In the head of a small indoor camera, a processor must shed 0.7 W without a fan, in rooms up to 30 °C. From the head's centre (x sideways, y forward, z up), its 9 x 9 mm rear face lies at y 11.6, centred at x 2, z -8. A soft pad 1.25 mm thick goes on it and should be squeezed by a fifth. Two 3.7 mm posts for 1.7 mm screws end at y 10.6, at x 15, z ±21.4. The cooler air is at the back, inside a shell of 35 mm inner radius. On the way there, a motor and its screws fill the space up to x 17.6, and a fork begins at x 20.2. The motor's 5 mm shaft runs along the x axis between them, and the head nods about it. A card socket begins at z 14.5, above the processor. 100,000 a year.

The heat has to go from the processor to the rear through a gap of 2.6 mm. A bent sheet does that in one piece: a web lies on the pad, and a wing turns back through the gap with about 1 mm to the motor and 0.6 mm to the fork.

The web lies on the posts at y 10.6, which leaves the pad 1 mm and so gives the squeeze without adjustment. Behind the processor it stops at z 13.5, below the card socket; only its ears at the posts rise higher.

The wing is 37 mm high and reaches back to y -26, its corners trimmed to fit the round shell. A slot 6.4 mm wide, open at the rear, lets it slide over the shaft with 0.7 mm round it. About 1,040 mm² a side remains. At 10 W/m²K, 0.7 W warms it some 34 K above the air around it, to be tested.

Half-hard 1050 aluminium, 1 mm thick, conducts well and bends at 1 mm inner radius. A progressive die stamps it. Black anodising helps it to radiate.

The model, in FreeCAD:

```python
"""Heat spreader. Its web lies on the processor's pad, and its wing sheds the heat to the cool back of the head.

The origin lies 10.6 mm in front of the head's centre, on the web's front face. Here x is the head's x, y is the head's z, and z points to the rear.
The z in the comments on WEB and WING is the head's."""

import math

import FreeCAD as App
import Part
from FreeCAD import Vector

SIDES = (1, -1)
SMALL_SCREW = dict(d=1.7, head=3.2, pilot=1.35, clear=2.0, boss=3.7, well=3.8, tube=5.8)
SPREADER_T = 1
SPREADER_BEND = 1
SPREADER_X = 17.6
SPREADER_HOLES, WING_H = [(15, s * 21.4) for s in SIDES], 18.6
WEB = [(-4, 13.5, 2), (8, 13.5, 2), (12.4, WING_H, 2), (12.4, 24, 0), (SPREADER_X, 24, 0)]  # upper half: x, z and corner radius
WING, WING_SLOT = [(28, WING_H, 3), (34.6, 9.5, 3), (34.6, 3.2, 2)], 5.4  # upper half: length from the bend, z and corner radius; the tilt shaft's slot ends there


def rounded_polygon(corners):
    """A face through corners at x and y, each rounded by its radius."""
    points = [Vector(x, y, 0) for x, y, radius in corners]
    edges = []
    bends = []  # start, middle and end of each corner's arc
    for i, (x, y, radius) in enumerate(corners):
        corner = points[i]
        if not radius:
            bends.append((corner, None, corner))
            continue
        before = (points[i - 1] - corner).normalize()
        after = (points[(i + 1) % len(points)] - corner).normalize()
        half_angle = before.getAngle(after) / 2
        length = radius / math.tan(half_angle)
        middle = corner + (before + after).normalize() * (radius / math.sin(half_angle) - radius)
        bends.append((corner + before * length, middle, corner + after * length))
    for i, (start, middle, end) in enumerate(bends):
        if middle is not None:
            edges.append(Part.Arc(start, middle, end).toShape())
        edges.append(Part.LineSegment(end, bends[(i + 1) % len(bends)][0]).toShape())
    return Part.Face(Part.Wire(edges))


def both_sides(half):
    """The corners of an outline's upper half, completed across y = 0, against the clock."""
    return [*((x, -y, radius) for x, y, radius in half), *half[::-1]]


def wing_corners():
    slot = WING[-1][1]
    return both_sides([(0, WING_H, 0), *WING, (WING_SLOT, slot, slot - 0.2)])


reach = SPREADER_BEND + SPREADER_T

web = rounded_polygon(both_sides(WEB)).extrude(Vector(0, 0, SPREADER_T))
for x, y in SPREADER_HOLES:
    web = web.cut(Part.makeCylinder(SMALL_SCREW["clear"] / 2, SPREADER_T + 2, Vector(x, y, -1)))

section = Part.Face(Part.makePolygon([
    Vector(SPREADER_X, -WING_H, 0),
    Vector(SPREADER_X, WING_H, 0),
    Vector(SPREADER_X, WING_H, SPREADER_T),
    Vector(SPREADER_X, -WING_H, SPREADER_T),
    Vector(SPREADER_X, -WING_H, 0),
]))
bend = section.revolve(Vector(SPREADER_X, 0, reach), Vector(0, -1, 0), 90)

wing = rounded_polygon(wing_corners()).extrude(Vector(0, 0, SPREADER_T))
wing.Placement = App.Placement(Vector(SPREADER_X + reach, 0, reach), App.Rotation(Vector(0, 1, 0), -90))

result = web.fuse(bend).fuse(wing).removeSplitter()
Part.show(result)
```
